- **Purpose:** one of four rods that hold two steel discs a set distance apart, with a sealed glass tube between them.
- **Discs, from mid-length:** inner faces at ±27 mm, outer faces at ±33.5 mm, holes 6.4 mm.
- **Inner stops:** a standard M6 nut, 5.2 mm high, against each inner face. It is set by gauge and needs free travel behind it.
- **Outer nuts:** M6 dome nuts on the outer faces, threaded 7.2 mm deep and closed. The rod must not reach their floor.
- **Closing:** one disc starts 2.4 mm outside its final place, and its dome nut must already catch.
- **Load:** 670 N pull in service; nuts tightened to 4 N m with paste.
- **Setting:** damp indoor air, -10 to 120 °C.
- **Yearly need:** 8,000.

The dome nuts fix the length. Tips 6 mm beyond the discs enter the nut by one diameter, 5.3 mm of it full thread, and stay 1.2 mm off its floor, which gives 79 mm overall. While the disc still stands 2.4 mm out, 3.6 mm shows, enough to start the nut.

Each thread is 27 mm long. Dome nut, disc and inner nut use 17.7, so 9.3 mm is left for setting.

At 8,000 a year I roll the threads on cold-drawn 304 wire, which resists damp without plating. Rolling raises the crest from a blank near the pitch diameter, so the plain middle is 5.3 mm, thinner than the M6 ends. The header points each tip to 4.6 mm over 0.7 mm for rolling.

The service pull gives 670/20.1 = 33 MPa in the thread. Tightening governs: about 4 N m / (0.15 × 6 mm) = 4.4 kN, or 220 MPa, against 450 MPa yield for class A2-70.

CAD program (build123d, mm):

```python
"""Tie rod."""

from build123d import *

DISC_T = 6.5
DISC_GAP = 54  # +-0.1 over the two hex nuts of each rod, the stops for the discs
THREAD_D = 6
THREAD_L = 27
SHANK_D = 5.3  # the rolling blank, within the pitch diameter of ISO 965 class 6g
ROD_PROUD = 6  # enters the dome nut by one diameter and stays 1.2 off its floor
TIP_D = 4.6  # pointed for rolling
TIP_L = 0.7
ROD_L = DISC_GAP + 2 * (DISC_T + ROD_PROUD)

tip, thread_end = ROD_L / 2, ROD_L / 2 - THREAD_L
with BuildPart() as rod:
    with BuildSketch(Plane.XZ):
        Polygon((0, 0), (SHANK_D / 2, 0), (SHANK_D / 2, thread_end), (THREAD_D / 2, thread_end),
                (THREAD_D / 2, tip - TIP_L), (TIP_D / 2, tip), (0, tip), align=None)
    revolve(axis=Axis.Z)
    mirror(about=Plane.XY)

result = rod.part
```
